This plate carries a leg's motor and the input shaft of its strain wave reducer. Datum: leg axis, lower face z = 0, x towards the motor.

- Below: belt case, 84 mm bore; M4 screws at (105, ±24); 4 mm dowel at (68, −23).
- Above, at z = 7: 110 mm tube flange with O-ring, cord 1.5 mm on 88 mm.
- M4 screws on a 101 mm circle, every 22.5°: fifteen pass through; the one at 0° ends here.
- Steel reducer mount: skirt 77.995 mm outside, 71 mm inside, down to z = −2. Shaft and skirt must share one axis within hundredths.
- Two flanged bearings 8×16×5, flanges outward (18 × 1.1 mm), from z = −7 to 3.5.
- Motor at x = 105: 40 mm pilot, four M5 on 63 mm, sliding ±1 mm.
- Air passage through the plate.
- −20 to +40 °C; 8 kN through the screw ring. 36 a year.

The steel skirt decides the material. In aluminium the well would shrink 78 × 12×10⁻⁶ × 40 = 0.037 mm more than the skirt by −20 °C and seize on it. So the plate is C45, milled from a block.

The Ø78 well and the 15.985 mm bearing seat are ground in one holding, which puts shaft and skirt on one axis. The well is 9.5 mm deep; its lower part is relieved to Ø78.6 for the grinding wheel. A Ø26 hub inside it makes the seat 8.3 mm long, the distance between the bearing flanges.

A boss Ø83.96, 5.9 mm deep, centres the belt case and leaves 3.4 mm of floor under the well.

The motor's pilot slot is 40.08 mm wide and 2 mm longer; the screw slots are 5.5 × 7.5 mm. A Ø5 hole, 29 mm from the axis at 135°, passes the air away from the belt.

CAD program (OpenSCAD, mm):

```openscad
// Gear plate.

$fn = 192;

CLEAR = [[3, 3.4], [4, 4.5], [5, 5.5], [6, 6.6], [8, 9]];
PLAY = 0.04;  // comes off a spigot or a sliding shaft
LEAD_IN = 0.5;
SHIM_T = 0.5;  // nominal; shims are picked at assembly
LEG_PIN_H = 27;
NOTCH_DEPTH = 2;
FORK_FACE = LEG_PIN_H - NOTCH_DEPTH;
HOUSING_D = 110;
RING_PCD = 101;
RING_SCREWS = 16;
RING_THREAD = 4;
FOOT_Z = FORK_FACE;
FOOT_CUFF_L = 15;
FLANGE_Z = FOOT_Z + FOOT_CUFF_L;
FLANGE_T = 6;
PILOT_D = 84;
// in the gear plate the hole lies away from the belt
BREATHER_D = 5;
BREATHER_PCD = 58;
BREATHER_TURN = 135;
ORING_BORE = 88;
ORING_CORD = 1.5;
GROOVE_W = 2;
GROOVE_DEPTH = 1.15;
CASE_Z = FLANGE_Z + FLANGE_T;
CASE_T = 22;
MOTOR_X = 105;
ARM_W = 60;
ARM_CORNER = 8;
CASE_SCREWS = [[MOTOR_X, 24], [MOTOR_X, -24]];
CASE_THREAD = 4;
CASE_DOWEL = [68, -23];
CASE_DOWEL_D = 4;
GEAR_Z = CASE_Z + CASE_T;
GEAR_T = 7;
// H5, for the reducer mount's skirt; round the input bearings' hub it is relieved for the grinding wheel
WELL_D = 78;
WELL_RELIEF_D = 78.6;
WELL_DEPTH = 9.5;
GEAR_HUB_D = 26;
BELT_SLACK = 1;  // each way: the motor's pilot and its four screws slide in slots to tighten the belt
TUBE_Z = GEAR_Z + GEAR_T;
SPLINE_Z = 82;  // the circular spline's seat
WAVE_L = 10;
BEARING_OD = 16;
BEARING_W = 5;
BEARING_FLANGE_T = 1.1;
BEARING_SEAT_D = BEARING_OD - 0.015;  // N7
BEARING_LEAD_IN = 0.3;
BEARINGS_TOP = SPLINE_Z - WAVE_L - SHIM_T;
BEARINGS_Z = BEARINGS_TOP - 2 * BEARING_W - SHIM_T;
GEAR_BOSS_L = GEAR_Z - BEARINGS_Z - BEARING_FLANGE_T;
GEAR_HUB_SUNK = TUBE_Z - BEARINGS_TOP + BEARING_FLANGE_T;
MOTOR_PILOT_D = 40;
MOTOR_PCD = 63;
MOTOR_THREAD = 5;

WELL_FLOOR = GEAR_T - WELL_DEPTH;
HUB_TOP = GEAR_T - GEAR_HUB_SUNK;
eps = 0.01;

function polar(r, angle) = [r * cos(angle), r * sin(angle)];
function circle_of(diameter, count, start = 0) =
    [for (k = [0 : count - 1]) polar(diameter / 2, start + 360 * k / count)];

RING_SPOTS = circle_of(RING_PCD, RING_SCREWS);
SHORT_SPOTS = [RING_SPOTS[0]];
LONG_SPOTS = [for (k = [1 : RING_SCREWS - 1]) RING_SPOTS[k]];
MOTOR_SPOTS = [for (p = circle_of(MOTOR_PCD, 4, 45)) [MOTOR_X + p[0], p[1]]];
GEAR_AIR_SPOTS = circle_of(BREATHER_PCD, 1, BREATHER_TURN);

module holes(spots, d) {
    for (p = spots)
        translate([p[0], p[1], -GEAR_BOSS_L - eps])
            cylinder(d = d, h = GEAR_BOSS_L + GEAR_T + 2 * eps);
}

module slot(spread, d) {
    hull()
        for (x = [-spread / 2, spread / 2])
            translate([x, 0]) circle(d = d);
}

module oring_groove() {
    translate([0, 0, GEAR_T - GROOVE_DEPTH])
        linear_extrude(GROOVE_DEPTH + eps)
            difference() {
                circle(d = ORING_BORE + ORING_CORD + GROOVE_W);
                circle(d = ORING_BORE + ORING_CORD - GROOVE_W);
            }
}

// The ring round the leg, and the arm that carries the motor.
module housing_outline() {
    offset(r = -ARM_CORNER) offset(delta = ARM_CORNER) {
        circle(d = HOUSING_D);
        offset(r = ARM_CORNER) offset(delta = -ARM_CORNER)
            translate([0, -ARM_W / 2]) square([MOTOR_X + ARM_W / 2, ARM_W]);
    }
}

module boss() {
    r = (PILOT_D - PLAY) / 2;
    rotate_extrude()
        polygon([
            [0, -GEAR_BOSS_L],
            [r - LEAD_IN, -GEAR_BOSS_L],
            [r, -GEAR_BOSS_L + LEAD_IN],
            [r, eps],
            [0, eps]
        ]);
}

// The well, with the input bearings' hub left standing in it.
module well() {
    rotate_extrude()
        polygon([
            [GEAR_HUB_D / 2, WELL_FLOOR],
            [WELL_RELIEF_D / 2, WELL_FLOOR],
            [WELL_RELIEF_D / 2, HUB_TOP],
            [WELL_D / 2, HUB_TOP],
            [WELL_D / 2, GEAR_T - LEAD_IN],
            [WELL_D / 2 + LEAD_IN + eps, GEAR_T + eps],
            [0, GEAR_T + eps],
            [0, HUB_TOP],
            [GEAR_HUB_D / 2, HUB_TOP]
        ]);
}

module bearing_seat() {
    r = BEARING_SEAT_D / 2;
    c = BEARING_LEAD_IN;
    rotate_extrude()
        polygon([
            [0, -GEAR_BOSS_L - eps],
            [r + c + eps, -GEAR_BOSS_L - eps],
            [r, -GEAR_BOSS_L + c],
            [r, HUB_TOP - c],
            [r + c + eps, HUB_TOP + eps],
            [0, HUB_TOP + eps]
        ]);
}

module motor_slots() {
    translate([0, 0, -eps])
        linear_extrude(GEAR_T + 2 * eps) {
            translate([MOTOR_X, 0])
                slot(2 * BELT_SLACK, MOTOR_PILOT_D + 2 * PLAY);
            for (p = MOTOR_SPOTS)
                translate(p) slot(2 * BELT_SLACK, lookup(MOTOR_THREAD, CLEAR));
        }
}

difference() {
    union() {
        linear_extrude(GEAR_T) housing_outline();
        boss();
    }
    well();
    bearing_seat();
    holes(GEAR_AIR_SPOTS, BREATHER_D);
    motor_slots();
    oring_groove();
    holes(LONG_SPOTS, lookup(RING_THREAD, CLEAR));
    holes(SHORT_SPOTS, RING_THREAD);
    holes(CASE_SCREWS, CASE_THREAD);
    holes([CASE_DOWEL], CASE_DOWEL_D);
}
```
